The palm pushes a block plane through this part, which also clamps the blade. Take the cutting edge as datum, with x up the blade and z square to it from its underside; the blade's top is at z = 2 and its bevel ends at x = 4.3. A fixed 4 mm cross rod lies at x = 22, z = 12.5, between walls at least 36.4 mm apart. At x = 62 an M6 x 1 stem, square to the blade, pushes the part up with 440 N. Its thread runs from z = 14.5 to 27 when clamped, and it can be screwed 4.5 mm further in. A 32 mm wheel on the stem, its top at z = 12, moves with it. The part must rock on the rod, press the blade just behind its bevel, let shavings pass, take 100 N from the palm, and slide out rearward once the stem is run in. The foundry's boxes part only on a flat plane; 10,000 a year.

A lever with a comfortable dome suits grey iron. It is cast on its side with draft from the middle plane, and one core forms the hollow.

The lip, 2 mm long at x = 6 to 8, presses with 440 x 40 / 15 = 1,170 N. Relief behind it keeps the force there, and a 45 degree bevel above it lifts the shaving.

The seat has the rod's radius and is 35 mm wide, so it loads the rod near the walls. Its front flank is 0.6 mm high. Running the stem in by 4.5 mm sinks the seat 1.2 mm, and the cap slides free. Bending at the seat is about 17,600 / 225 = 78 MPa.

A 12 mm boss inside the dome starts at z = 20, so 7 mm of stem is engaged when clamped. The feeder joins the boss's end to keep the tapped iron sound, and that end is milled flat. The tapped hole is 13.5 mm deep, which takes the full travel.

The part in FreeCAD (millimetres):

```python
"""Cap."""

import FreeCAD as App
import Part
from FreeCAD import Vector
from math import radians, sqrt, tan

DRAFT = 1.5
LENGTH = 140
WIDTH = 45
BLADE_T = 2
ROD_X, ROD_Z, ROD_D = 22, 12.5, 4
LIP_X, LIP_L, LIP_H, LIP_BEVEL, NOSE_W = 6, 2, 0.5, 45, 35  # a narrow lip, bevelled for the shaving
RELIEF_L, RELIEF_DEPTH, RELIEF_R = 16, 0.8, 2  # behind the lip
SEAT_DEPTH = 0.6  # the seat has the rod's radius, and bears close to both walls
CAP_ROWS = [
    ((1, 3), (1, 4.5), 19, 0.95, 2.5),  # the nose, with stock on lip, flanks and seat
    ((6, 3), (6, 5.5), 19, 0.95, 2.5),
    ((10.5, 4), (10.5, 7.5), 19, 0.95, 3),
    ((15, 6.5), (15, 9.5), 19, 0.95, 3.5),
    ((19, 9), (19, 11.5), 19, 0.95, 5.5),
    ((23, 10), (23, 12.5), 19, 0.95, 6.5),
    ((29, 8.5), (27.5, 13), 17.5, 0.9, 4.5),
    ((35, 8.5), (32, 15.5), 16, 0.85, 2.5),
    ((40.5, 12.5), (36.5, 19.5), 15, 0.8, 3),
    ((45, 16.5), (41, 23.5), 14.5, 0.75, 3),
    ((49.5, 20), (46.5, 29), 14, 0.65, 2.5),
    ((54.5, 22.5), (53, 34), 14, 0.6, 3),
    ((60, 24), (59.5, 37), 14.5, 0.55, 3),
    ((65.5, 25), (66.5, 38), 15, 0.55, 3),
    ((71.5, 24.5), (73.5, 37.5), 15, 0.55, 2.5),
    ((77.5, 23), (81, 35), 14.5, 0.55, 2),
    ((83, 21), (87, 31), 13, 0.55, 2),
    ((87.5, 19), (90.5, 26), 10, 0.55, 2),
    ((90.5, 17.5), (92.5, 21), 6.5, 0.55, 2),
    ((92, 16.5), (92.5, 17.5), 2, 0.55, 1),
]
HOLLOW_ROWS = [  # shallow in the neck, which is bent hardest
    ((30, 2.5), (29.5, 3.5), 6, 0.8, 1),
    ((33, 3.5), (32, 6), 9, 0.8, 2.5),
    ((37.5, 6), (35.5, 10.5), 10, 0.8, 5),
    ((42.5, 10), (39.5, 15.5), 10.5, 0.8, 6),
    ((46.5, 14.5), (43.5, 20.5), 10.5, 0.75, 7),
    ((50.5, 18), (48.5, 25.5), 10.5, 0.65, 8),
    ((55, 20.5), (54, 30), 10.5, 0.6, 9),
    ((60, 22), (59.5, 33), 11, 0.55, 10),
    ((65.5, 23), (66.5, 34.5), 11.5, 0.55, 10),
    ((71, 22.5), (73, 34), 11.5, 0.55, 10),
    ((76.5, 21), (79.5, 32), 11, 0.55, 10),
    ((81.5, 19), (84.5, 28.5), 9.5, 0.55, 10),
    ((85.5, 17.5), (87.5, 23.5), 6.5, 0.55, 6),
    ((88, 16.5), (88.5, 18), 2, 0.55, 1.5),
]
SPINE, SPINE_D = [(25, 8.5), (35, 17.5), (49, 28)], 4  # the bead up the middle of the neck
STEM_X = 62  # square to the blade, with no lean, so that the foot bears flat
THREAD_D = 6
PITCH = 1
STEM_L = 25
BOSS_D, BOSS_Z, BOSS_DRAFT, BOSS_R = 12, 18, 3, 1  # the end is milled flat where the feeder's neck joined it
WHEEL_TRAVEL = 4.5  # sinks the seat clear of the rod
TAP_DRILL, TAP_MOUTH, TAP_LEAD, DRILL_POINT = 5, 6.6, 2, 140
BOSS = Vector(STEM_X, 0, BLADE_T + BOSS_Z)  # in the cap
RELIEF_X = LIP_X + LIP_L + sqrt(RELIEF_R**2 - (RELIEF_R - RELIEF_DEPTH) ** 2) - RELIEF_R  # so that its radius runs out at the lip's heel
LAND_Z = ROD_Z - ROD_D / 2 + SEAT_DEPTH
TAP_DEPTH = STEM_L + WHEEL_TRAVEL + TAP_LEAD - BOSS_Z
DRILL_DEPTH = TAP_DEPTH + 1.5 * PITCH
DRILL_TIP = DRILL_DEPTH + TAP_DRILL / 2 / tan(radians(DRILL_POINT / 2))


def section(widest, crown, half, fullness, below):
    """A rounded section across the cap, from its crown to `below` under its widest line, with draft to both sides of the middle plane."""
    origin = Vector(widest[0], 0, widest[1])
    up = Vector(crown[0], 0, crown[1]) - origin
    edges = []
    for rise, k in ((up, fullness), (Vector(up).normalize() * -below, max(fullness, 0.8))):
        fall = Vector(rise).normalize() * (half * k * tan(radians(DRAFT)))
        for wide in (Vector(0, half, 0), Vector(0, -half, 0)):
            curve = Part.BezierCurve()
            curve.setPoles([origin + p for p in (rise, rise - fall + wide * k, wide + rise * k, wide)])
            edges.append(curve.toShape())
    return Part.Wire(edges)


def loft(rows):
    return Part.makeLoft([section(*row) for row in rows], True, False, False, 8)


def cap_hollow():
    """The room under the dome. The flask parts on a plane, which the arched rim is not, so a core forms it"""
    return loft(HOLLOW_ROWS)


def cap_core(hollow):
    height = 20
    boss = Part.makeCone(BOSS_D / 2, BOSS_D / 2 + height * tan(radians(BOSS_DRAFT)), height, BOSS)
    foot = [e for e in boss.Edges if e.BoundBox.ZMax < BOSS.z + BOSS_R]
    return hollow.cut(boss.makeFillet(BOSS_R, foot))


def cap_pattern(hollow):
    """The cap's outside, with the core in it and stock on the nose."""
    outside = loft(CAP_ROWS)
    points = [Vector(x, 0, z) for x, z in SPINE]
    path = Part.Arc(*points).toShape()
    circle = Part.Circle(points[0], path.tangentAt(path.FirstParameter), SPINE_D / 2)
    circle.XAxis = Vector(0, 1, 0)
    spine = Part.Wire(path).makePipeShell([Part.Wire(circle.toShape())], True, False)
    return outside.fuse(spine).fuse(hollow)


hollow = cap_hollow()
cap = cap_pattern(hollow).cut(cap_core(hollow))

# lip, front and flanks
cap = cap.common(Part.makeBox(LENGTH, NOSE_W, WIDTH, Vector(LIP_X, -NOSE_W / 2, BLADE_T)))

bevel = Part.makeBox(ROD_X, 2 * NOSE_W, ROD_Z, Vector(-ROD_X / 2, -NOSE_W, 0))
bevel = bevel.rotated(Vector(0, 0, 0), Vector(0, -1, 0), LIP_BEVEL)
bevel = bevel.translated(Vector(LIP_X, 0, BLADE_T + LIP_H))

relief = Part.makeBox(
    RELIEF_L, 2 * NOSE_W, 3 * RELIEF_R, Vector(RELIEF_X, -NOSE_W, BLADE_T + RELIEF_DEPTH - 3 * RELIEF_R)
)
relief = relief.makeFillet(RELIEF_R, [e for e in relief.Edges if e.BoundBox.YLength > NOSE_W])

# the rod's seat, open upward
rod = Vector(ROD_X, -NOSE_W, ROD_Z)
front = rod + Vector(-ROD_D / 2, 0, 0)
back = rod + Vector(ROD_D / 2, 0, 0)
rise = Vector(0, 0, ROD_D)
round_edge = Part.Arc(front, rod + Vector(0, 0, -ROD_D / 2), back).toShape()
walls = Part.makePolygon([back, back + rise, front + rise, front])
seat = Part.Face(Part.Wire([round_edge] + walls.Edges)).extrude(Vector(0, 2 * NOSE_W, 0))

# the land ahead of it
land = Part.makeBox(ROD_X, 2 * NOSE_W, ROD_D, Vector(0, -NOSE_W, LAND_Z))
cap = cap.cut(bevel).cut(relief).cut(seat).cut(land)

# blind hole, countersunk and tapped
profile = [
    (0, 0),
    (TAP_MOUTH / 2, 0),
    (THREAD_D / 2, (TAP_MOUTH - THREAD_D) / 2),
    (THREAD_D / 2, TAP_DEPTH),
    (TAP_DRILL / 2, TAP_DEPTH),
    (TAP_DRILL / 2, DRILL_DEPTH),
    (0, DRILL_TIP),
    (0, 0),
]
tapping = Part.Face(Part.makePolygon([BOSS + Vector(r, 0, z) for r, z in profile]))
tapping = tapping.revolve(BOSS, Vector(0, 0, 1), 360)
cap = cap.cut(tapping)

result = cap
Part.show(result)
```
